Each push-in pole of a transformer needs a carrier for its current bar and two wire springs. Datum: x from the pole's middle, y outward from the core's face, z up from the core's joint; mm.

- Bobbin: two pockets 6.3 wide, 7.5 apart, y = 2 to 5.5, open at z = 10 and 20. Their outer wall, with its rib, ends at y = 6.7.
- Bar: a U 12 wide, inside faces at y = 12.6 and 29, underside at z = 12.8. Its back wall has a 2 mm middle slot. A test finger 1.8 wide runs back from the front wall at x = 0 to y = 19.2, underside at z = 22.8. A solder fork hangs from the floor at y = 24.2, down to z = 7.5. Its slotted end, below z = 10.5, must be over 5 from any plastic when it is soldered, before the housing goes on.
- Springs: 5 wide at x = ±3.55, with 6 mm loops round y = 15.6, z = 27.8.
- Housing: drops over, 12.4 wide inside at its roof, z = 32.5. Latches pass at y = 9 to 11.4 and hook under z = 10.5.
- A wire pulls 60 N upward at y = 28, through one loop. A button pushes 100 N down at x = ±3.9, y = 22; the spring must stop at z = 21.9.
- Parts at 420 V; 140,000 a year.

Everything hangs on a central web 1.8 mm thick, which passes between the springs, between the latches and through the bar's slot. The mould parts on the web's middle plane, so the pegs and rests on both sides draw straight out. Only the 1.8 mm gap between the prongs is shut in on both sides, and needs a slide from behind. PA6-GF30 V0 insulates the live bar and is stiff enough for the prongs.

- **Prongs.** They pinch the pockets' outer wall against a back plate, and barbs catch under it. A wire's pull bends them with 60 x 24.1 = 1,450 N·mm. At the 3.2 mm root, two prongs 5.7 mm wide see 1,450 / 19.5 = 74 MPa if they share it evenly. They taper to 1.3 mm at the barb, where the bending has died away.
- **Post.** It reaches over the spring loops and takes the pull.
- **Rests.** Each is 5 x 2.6 mm and ends the button's stroke: 100 N x 3 mm / 4.4 mm³ = 68 MPa at the web.
- **Toe.** The web runs down to z = 7 and leans on the bobbin's rib when a button is pushed.
- **Crush pips.** They take up play in pockets and housing.

CAD program (CadQuery, mm):

```python
"""Terminal saddle."""

from math import cos, radians, sin, tan
import cadquery as cq

DRAFT, PLAY, FIT = 0.5, 0.1, 0.2  # FIT covers the scatter of two mouldings
LEAD_IN = 0.5
SLOPE = tan(radians(DRAFT))
PITCH = 7.5
POCKET_W = 6.3
POCKET_Y = 5.5
POCKET_Z = 10
POCKET_TOP = 20
RIB_FACE = 6.7
HOOD_W = 14.9
HOOD_WALL = 1
HOOD_Z = 2.8
STEP_Z = 33.8
GROOVE_Y = 9.3
TEST_Y = 20.5
LIP_Z = 24.2
ROOF_Z = 32.5
LATCH_X = (1.4, 4)
LATCH_Y = 9
GUIDE_X = 5.2
BAR_T = 1.2
BAR_R = 1
BAR_W = 12
BAR_BACK = 12.6
BAR_FRONT = 29
BAR_FLOOR = 14
BAR_HEEL = 18.5
BAR_TOP = LIP_Z - FIT
TEST_END = 19.2
SPRING_T = 0.5
SPRING_R = 2.5
LEG_ANGLE = 45
LOOP_R, LOOP_Z = SPRING_R + SPRING_T, 27.8
LOOP_Y = BAR_BACK + LOOP_R
SADDLE_W, SADDLE_Z, BRIDGE_Z, POST_Y, SHELF_Y, WEB_T, WEB_Z, TOE_Z = 12.2, 10.5, 23.6, 11.4, 18.5, 1.8, 16, 7
PRONG_W, PRONG_GAP, PRONG_BACK, PRONG_T, PRONG_TIP, PRONG_BARB = 13.2, 1.8, 2.3, 1.3, 6, 0.4
PEG_R, PEG_AT, HEEL_PEG_Z, REST_W, REST_H, REST_Y, REST_Z = 1.5, 0.8, 22, 5, 2.6, 21, 20.6
PIP_R, PIP_H, CRUSH = 0.6, 0.4, 0.05
POST_TOP = ROOF_Z - FIT


def on_leg(angle, out, along):
    """A step (Y, Z) on a part of the spring that slopes down at this angle: out across it, then along it."""
    a = radians(angle)
    return cq.Vector(out * sin(a) + along * cos(a), out * cos(a) - along * sin(a))


LOOP = cq.Vector(LOOP_Y, LOOP_Z)

barb_z, shelf, finger = POCKET_Z - PLAY, BAR_FLOOR - BAR_T, BAR_TOP - BAR_T - PLAY
slot_end, web_front = BAR_BACK + BAR_R - PLAY, BAR_FRONT - FIT
low, high, middle = (SADDLE_Z + shelf) / 2, POST_TOP - 2 * PIP_R, BRIDGE_Z - PIP_R - PLAY
bead = PIP_R - CRUSH
loop_gap = LOOP_R + PLAY

# back plate, bridge and shelf
saddle = (
    cq.Workplane("YZ")
    .polyline([(RIB_FACE + LEAD_IN, SADDLE_Z), (LATCH_Y, SADDLE_Z), (LATCH_Y, BRIDGE_Z),
               (RIB_FACE, BRIDGE_Z), (RIB_FACE, SADDLE_Z + LEAD_IN)])
    .close()
    .extrude(SADDLE_W / 2, both=True, taper=DRAFT)
)
bridge = (
    cq.Workplane("YZ")
    .polyline([(POCKET_Y - PRONG_T, POCKET_TOP), (LATCH_Y, POCKET_TOP),
               (LATCH_Y, BRIDGE_Z), (POCKET_Y - PRONG_T, BRIDGE_Z)])
    .close()
    .extrude(SADDLE_W / 2, both=True, taper=DRAFT)
)
ledge = (
    cq.Workplane("YZ")
    .polyline([(POST_Y, SADDLE_Z), (SHELF_Y, SADDLE_Z), (SHELF_Y, shelf), (POST_Y, shelf)])
    .close()
    .extrude(SADDLE_W / 2, both=True, taper=DRAFT)
)
saddle = saddle.union(bridge).union(ledge)

# the post reaches over the springs' loops, which bear on it when a wire is pulled
post = (
    cq.Workplane("YZ")
    .moveTo(POST_Y, BAR_HEEL + FIT)
    .lineTo(LOOP_Y - loop_gap, BAR_HEEL + FIT)
    .lineTo(LOOP_Y - loop_gap, LOOP_Z)
    .threePointArc((LOOP_Y - loop_gap * cos(radians(45)), LOOP_Z + loop_gap * sin(radians(45))),
                   (LOOP_Y, LOOP_Z + loop_gap))
    .lineTo(LOOP_Y, POST_TOP)
    .lineTo(POST_Y, POST_TOP)
    .close()
    .extrude(SADDLE_W / 2, both=True, taper=DRAFT)
)
saddle = saddle.union(post)

# crush beads: two on the housing's guides, and one between them on the roots of its latches
beads = [(POST_Y - (ROOF_Z - z + GUIDE_X) * SLOPE + bead, z) for z in (low, high)]
beads += [(GROOVE_Y - (STEP_Z - middle - LATCH_X[0]) * SLOPE - bead, middle)]
saddle = saddle.union(
    cq.Workplane("YZ").pushPoints(beads).circle(PIP_R).extrude(SADDLE_W / 2, both=True, taper=DRAFT)
)

# barbed prong: it pinches the pocket's wall against the back plate, and is thickest where it takes a pull on the wire
barb = (
    cq.Workplane("YZ")
    .polyline([(POCKET_Y - PRONG_T, PRONG_TIP), (POCKET_Y - PRONG_BARB, PRONG_TIP),
               (POCKET_Y + PRONG_BARB, barb_z - PRONG_BARB), (POCKET_Y + PRONG_BARB, barb_z),
               (POCKET_Y - PRONG_T, barb_z)])
    .close()
    .extrude(PRONG_W / 2, both=True, taper=DRAFT)
)
prong = (
    cq.Workplane("YZ")
    .polyline([(POCKET_Y - PRONG_T, barb_z - PRONG_BARB), (POCKET_Y, barb_z - PRONG_BARB),
               (POCKET_Y, BRIDGE_Z), (PRONG_BACK, BRIDGE_Z),
               (PRONG_BACK, POCKET_TOP), (POCKET_Y - PRONG_T, barb_z)])
    .close()
    .extrude(PRONG_W / 2, both=True, taper=DRAFT)
)
saddle = saddle.union(prong.union(barb))

# web between the two clamps: its toe leads on to the bobbin's rib, it centres the bar, and it keeps clear of the solder fork
web = (
    cq.Workplane("YZ")
    .polyline([(RIB_FACE, BRIDGE_Z), (RIB_FACE, TOE_Z + 4 * LEAD_IN), (RIB_FACE + LEAD_IN, TOE_Z), (LATCH_Y, TOE_Z),
               (slot_end, SADDLE_Z), (slot_end, BAR_FLOOR + PLAY), (SHELF_Y - 2 * LEAD_IN, BAR_FLOOR + PLAY),
               (TEST_Y, WEB_Z), (web_front, WEB_Z), (web_front, finger - BAR_R), (web_front - BAR_R, finger),
               (TEST_END - FIT, finger), (TEST_END - FIT, LOOP_Z + PEG_R), (LOOP_Y, POST_TOP),
               (POST_Y, POST_TOP), (POST_Y, BRIDGE_Z)])
    .close()
    .extrude(WEB_T / 2, both=True, taper=DRAFT)
)
saddle = saddle.union(web)

# pegs under the springs' loops and before their heels, with lead-ins
peg_end = PEG_R - BAR_W / 2 * SLOPE
peg = (
    cq.Workplane("XY")
    .polyline([(0, 0), (0, PEG_R), (BAR_W / 2 - LEAD_IN, peg_end + LEAD_IN * SLOPE),
               (BAR_W / 2, peg_end - LEAD_IN), (BAR_W / 2, 0)])
    .close()
    .revolve(360, (0, 0, 0), (1, 0, 0))
    .mirror("YZ", union=True)
)
for at in (LOOP + on_leg(LEG_ANGLE, SPRING_R - PEG_R, PEG_AT), cq.Vector(BAR_BACK + SPRING_T + PLAY + PEG_R, HEEL_PEG_Z)):
    saddle = saddle.union(peg.translate((0, at.x, at.y)))

# rests on which the springs' treads end the buttons' stroke
saddle = saddle.union(
    cq.Workplane("YZ")
    .moveTo(REST_Y, REST_Z)
    .slot2D(REST_W, REST_H)
    .extrude(BAR_W / 2, both=True, taper=DRAFT)
)

# crush pips on the sides of the pockets and of the housing
pips = [((PITCH + POCKET_W) / 2 - (POCKET_TOP - z) * SLOPE, POCKET_Y - PIP_R - FIT, z) for z in (POCKET_Z + 2, POCKET_TOP - 1)]
pips += [(HOOD_W / 2 - HOOD_WALL - (z - HOOD_Z) * SLOPE, BAR_BACK, z) for z in (low, high)]
for side in (-1, 1):
    for x, y, z in pips:
        pip = cq.Solid.makeCone(PIP_R, PIP_R - PIP_H, PIP_H,
                                cq.Vector(side * (x + CRUSH - PIP_H), y, z), cq.Vector(side, 0, 0))
        saddle = saddle.union(cq.Workplane(obj=pip))

# the prong is forked round the wall between two pockets
fork = (
    cq.Workplane("YZ", origin=(0, 0, PRONG_TIP))
    .rect(RIB_FACE - PLAY, POCKET_TOP - PRONG_TIP, centered=False)
    .extrude(PRONG_GAP / 2, both=True)
)
result = saddle.cut(fork)
```
